A robot's turret may turn almost a full circle. This part rides on the turret's front and strikes a fixed buffer on the base at either end. Heights are above the base's underside; y is sideways from the turret's midline.
- Seat: a shallow pocket with its floor 158 mm ahead of the turning axis. Its walls stand at y ±43.3 and height 258.3, with 6.5 mm corners; below 238 it is open. The turret's front is drafted, so the side wall is 3.1 mm deep at y −43.3 and only 1.4 mm at y +43.3.
- Four M8 threads at height 248, y ±16 and ±32, for screws of class 12.9.
- Buffer: upright, 32 mm wide, from height 165 to 187, centred 165 mm from the axis. The base's top passes underneath at 166.
- Contact must come between 166° and 172° of turn either way.
- Blow: 14.2 kN sideways at height 178, without bending.
- Replaced after a full-speed crash. 400 a year.

The part is a flat T, laser-cut from 10 mm S355: a wide head in the pocket and a tongue that hangs down to the buffer.

The tongue's width sets the angle of contact. At 34 mm, dog and buffer touch when their centres are 17 + 16 = 33 mm apart. At a radius of 165 that is 11.5° short of half a turn, or 168.5°. The tip ends at height 170, 4 mm above the base.

Bending grows toward the head, so the tongue widens from 34 to 52 mm. At the head it sees 14,200 × 56 / 4,507 = 176 MPa, half the yield point, and the taper keeps it near that figure for most of the way up.

About the screws the blow makes 14,200 × 0.07 = 994 N·m. The friction of four M8 holds only about 350, so the head is 86 mm wide and meets the pocket's walls after 0.3 mm. But the blow tips the head: one end rises against the top wall, and under the other the pocket is open. Nor can the side wall at y +43.3 take the blow: 14,200 / (1.4 × 10) is about 1,000 MPa, which crushes it. So the dog slips until the screws bear in their 9 mm holes. They hold even without the walls: an outer one sees 994,000 × 32 / 2,560 = 12.4 kN upright and 3.6 kN sideways, 13 kN together, and shears at about 26 kN. After a full-speed crash, renew the screws with the dog and dress the dented wall. Black powder coat protects the dog.

The model, in CadQuery:

```python
"""Stop dog, drawn flat: x is the brief's y, y is the height above the base's underside, and z runs forward from the pocket's floor."""

import cadquery as cq

DOG_T = 10
DOG_HALF = 43
DOG_TOP = 258
DOG_BOTTOM = 170
DOG = [(hand * u, v, r) for hand in (-1, 1) for u, v, r in [(17, DOG_BOTTOM, 4), (17, 196, 20), (26, 234, 4), (DOG_HALF, 238, 2), (DOG_HALF, DOG_TOP, 7)][::hand]]
DOG_SCREWS = [(x, 248) for x in (-32, -16, 16, 32)]
SCREW_CLEARANCE = 9  # M8

part = cq.Workplane("XY").polyline([(u, v) for u, v, _ in DOG]).close().extrude(DOG_T)
for u, v, r in DOG:
    part = part.edges(cq.selectors.NearestToPointSelector((u, v, DOG_T / 2))).fillet(r)

result = (
    part.faces(">Z")
    .workplane(origin=(0, 0, DOG_T))
    .pushPoints(DOG_SCREWS)
    .hole(SCREW_CLEARANCE)
)
```
